A tow tractor that drives itself outdoors needs its radio and satellite antenna under the open sky. The shelf holds it behind the crossbar of a steel sensor hoop.

- The antenna is a puck, 80 mm across and 15 mm high. Its top should be level with the hoop's, so it sits 15 mm below that.
- Its axis is 45 mm behind the crossbar's flat back, which is 3 mm steel sheet.
- Two M4 screws hold it from above, 28 mm to either side of its axis, along the crossbar.
- Under it is a stub, 12 mm across, and its lead has plugs of 18 mm.
- Somebody may pull on the shelf with 200 N.
- Rain and sun; 200 a year.

The puck weighs next to nothing, so a hand sets the strength. 200 N at the outer edge, 90 mm from the hoop, bends the root with 18 N m. At 90 mm wide and 5 mm thick that is 48 MPa, which S235 takes easily. The 5 mm also give the M4 screws a tapped thread, so nobody has to hold nuts up there.

The shelf is a 90 mm square, which leaves a 5 mm margin round the puck. The two rear corners are rounded to 30 mm, and it still covers the puck everywhere. A 24 mm hole in the middle lets the plugs through.

It is laser-cut flat and welded to the crossbar along its straight edge. A folded bracket with screws would need holes in the hoop that could leak.

CAD program (FreeCAD, mm):

```python
"""Antenna shelf. Holds the antenna level with the top of the hoop, under the open sky.
The origin is on the antenna's axis, in the shelf's top face, 15 below the hoop's top; the crossbar's back is at y = -45."""

import FreeCAD as App
import Part
from FreeCAD import Vector


def pair(a, b=0):
    return [(a, b), (-a, b)]


HOOP_BACK_Y = 95
SOFFIT_T = 5
ANTENNA_AT = (-190, HOOP_BACK_Y + 45)
ANTENNA_SCREWS = pair(28)
WAY_D = 24  # the lead's plugs, 18 across, pass this hole; the antenna covers it afterwards


def holes(points, diameter):
    return [Part.makeCylinder(diameter / 2, SOFFIT_T + 2, Vector(x, y, -SOFFIT_T - 1)) for x, y in points]


half = ANTENNA_AT[1] - HOOP_BACK_Y
shelf = Part.makeBox(2 * half, 2 * half, SOFFIT_T, Vector(-half, -half, -SOFFIT_T))
corners = [e for e in shelf.Edges
           if e.CenterOfMass.y > half - 0.01 and abs(e.CenterOfMass.z + SOFFIT_T / 2) < 0.01]
shelf = shelf.makeFillet(30, corners)
shelf = shelf.cut(holes([(0, 0)], WAY_D) + holes(ANTENNA_SCREWS, 4))

result = shelf
Part.show(result)
```
